Two sliding plates cover a switchboard's live contacts, up to 690 V, when the circuit breaker is withdrawn. This is the rear plate. It drops 20 mm to shut while the front one rises 20 mm.

Datum: the middle of the six contacts, plates open; x to the right, z up.

- Six bars, 100 × 30 mm, pass at x 0 and ±152, z ±56. The front plate's windows are 106 × 36 mm.
- Guide studs, 8 mm: x ±222 at z ±65, and x 58 and 98 at z 6.
- Room: 2.5 mm in depth, 490 mm in width.
- Close behind the plate stands the contacts' insulating housing. The bars enter it through windows of 104 × 34 mm, at the same centres.
- A 5 mm thick wedge at x 76, fitted first, passes through. Its lower prong moves the plate both ways through a nylon shoe with a 1.5 mm sole. The prong's top is at z -13 open and -33 shut; it is up to 10 mm deep. A spine fills z ±5, and an upper prong reaches z 43 when shut.

1,200 a year.

The plate has to insulate, stay flat and fit a 2.5 mm gap, so it is 2 mm GPO-3 glass-polyester laminate, routed to 464 × 196 mm. At this volume a program costs less than a tool.

The windows are 106 × 36 mm, 3 mm clear of the bars all round. With both plates moved by 20 mm, they are 40 mm apart in height and close with 4 mm of overlap. The front plate's upper windows then reach to z 94, past this plate's top edge at 78, but only the housing's wall lies there: its windows end at 73. Six upright slots, 8.2 mm wide, allow that travel on the studs.

A tongue 4.5 mm high reaches across the wedge's path. Its lower edge carries the shoe, and the prong runs in the 10.5 mm left between the shoe and the edge below, so it both lifts and lowers the plate. Beside the tongue 7 mm stay open. The plate goes over the 5 mm wedge there and is then slid sideways into place. The opening reaches up to z 70, because the upper prong stands at 63 in the lowered plate. No router can cut a sharp inner corner, so the opening's six have a radius of 1.5 mm, which a 3 mm cutter leaves and which stays 2 mm clear of the wedge.

The part in build123d (millimetres):

```python
"""Rear shutter."""

from math import atan2, cos, degrees, dist, radians, sin
from build123d import *

def polar(centre, radius, angle):
    return centre[0] + radius * cos(radians(angle)), centre[1] + radius * sin(radians(angle))


def heading(a, b):
    return degrees(atan2(b[1] - a[1], b[0] - a[0]))


def row(count, pitch, middle=0):
    return [middle + (k - (count - 1) / 2) * pitch for k in range(count)]


def about(middle, size):
    return middle - size / 2, middle + size / 2


ROWS_Z, BAR_W, BAR_T = (104, 216), 100, 30
POLE_PITCH = 152
POLES_X = row(3, POLE_PITCH)
BARS = [(x, z) for x in POLES_X for z in ROWS_Z]
SHUTTER_T = 2
SHUTTER_LIFT = 20
SHUTTER_Z = sum(ROWS_Z) / 2
SHUTTER_STUDS = [*[(x, z) for x in row(2, 444) for z in row(2, 130)], (58, 6), (98, 6)]  # at the corners, and on both sides of the wedge
SHOE_SOLE = 1.5
PRONG_TOPS = (23, -13)
WEDGE_X = POLE_PITCH / 2
CUT = Mode.SUBTRACT
AXES = {"x": Vector(1, 0, 0), "y": Vector(0, 1, 0), "z": Vector(0, 0, 1)}
VIEWS = {"x": Plane.YZ, "y": Plane.XZ, "z": Plane.XY}
THROUGH = (-600, 600)


def view(axis, at):
    return Plane(AXES[axis] * at, VIEWS[axis].x_dir, VIEWS[axis].z_dir)


def pull(sketch, axis, span, mode):
    extrude(sketch.sketch, amount=span[1] - span[0], dir=AXES[axis], mode=mode)


def outline(corners):
    """A face through corners (u, v) or (u, v, radius)."""
    if sum(a[0] * b[1] - b[0] * a[1] for a, b in zip(corners, [*corners[1:], corners[0]])) < 0:
        corners = corners[::-1]
    with BuildSketch() as face:
        Polygon(*[c[:2] for c in corners], align=None)
        for radius in sorted({c[2] for c in corners if len(c) > 2}):
            spots = [c[:2] for c in corners if c[2:] == (radius,)]
            fillet([v for v in face.vertices() if any(dist((v.X, v.Y), s) < 1e-4 for s in spots)], radius)
    return face.sketch


def oblong(u, v, radius=0):
    return [(a, b, radius) if radius else (a, b) for a, b in ((u[0], v[0]), (u[1], v[0]), (u[1], v[1]), (u[0], v[1]))]


def prism(axis, span, *outlines, mode=Mode.ADD):
    faces = [outline(corners) for corners in outlines]
    with BuildSketch(view(axis, span[0])) as sketch:
        add(faces)
    pull(sketch, axis, span, mode)


def obrounds(axis, span, width, *ends, mode=Mode.ADD):
    """Links or slots with round ends, each given by its two centres."""
    with BuildSketch(view(axis, span[0])) as sketch:
        for a, b in ends:
            with Locations(polar(a, dist(a, b) / 2, heading(a, b))):
                SlotCenterToCenter(dist(a, b), width, rotation=heading(a, b))
    pull(sketch, axis, span, mode)


def slots(axis, width, *ends, span=THROUGH):
    obrounds(axis, span, width, *ends, mode=CUT)


def bar_windows(room, radius=0, bars=BARS):
    return [oblong(about(x, BAR_W + room), about(z, BAR_T + room), radius) for x, z in bars]


def shutter(lift, opening):
    """It rests on one prong of the wedge, which passes through the opening"""
    with BuildPart() as plate:
        prism("y", about(0, SHUTTER_T), oblong(about(0, 464), about(0, 196), 4))
        prism("y", THROUGH, *bar_windows(6, 3, [(x, z - SHUTTER_Z) for x, z in BARS]), [(WEDGE_X + x, *rest) for x, *rest in opening], mode=CUT)
        slots("y", 8.2, *[((x, z), (x, z - lift)) for x, z in SHUTTER_STUDS])
    return plate.part


edge, sill = PRONG_TOPS[1] + SHOE_SOLE, PRONG_TOPS[1] - 10.5

# The inner corners have the radius of a 3 mm cutter; the tongue's tip stays square.
result = shutter(-SHUTTER_LIFT, [(-6, 70, 1.5), (12, 70, 1.5), (12, sill, 1.5), (-6, sill, 1.5), (-6, edge, 1.5), (5, edge), (5, -7), (-6, -7, 1.5)])
```
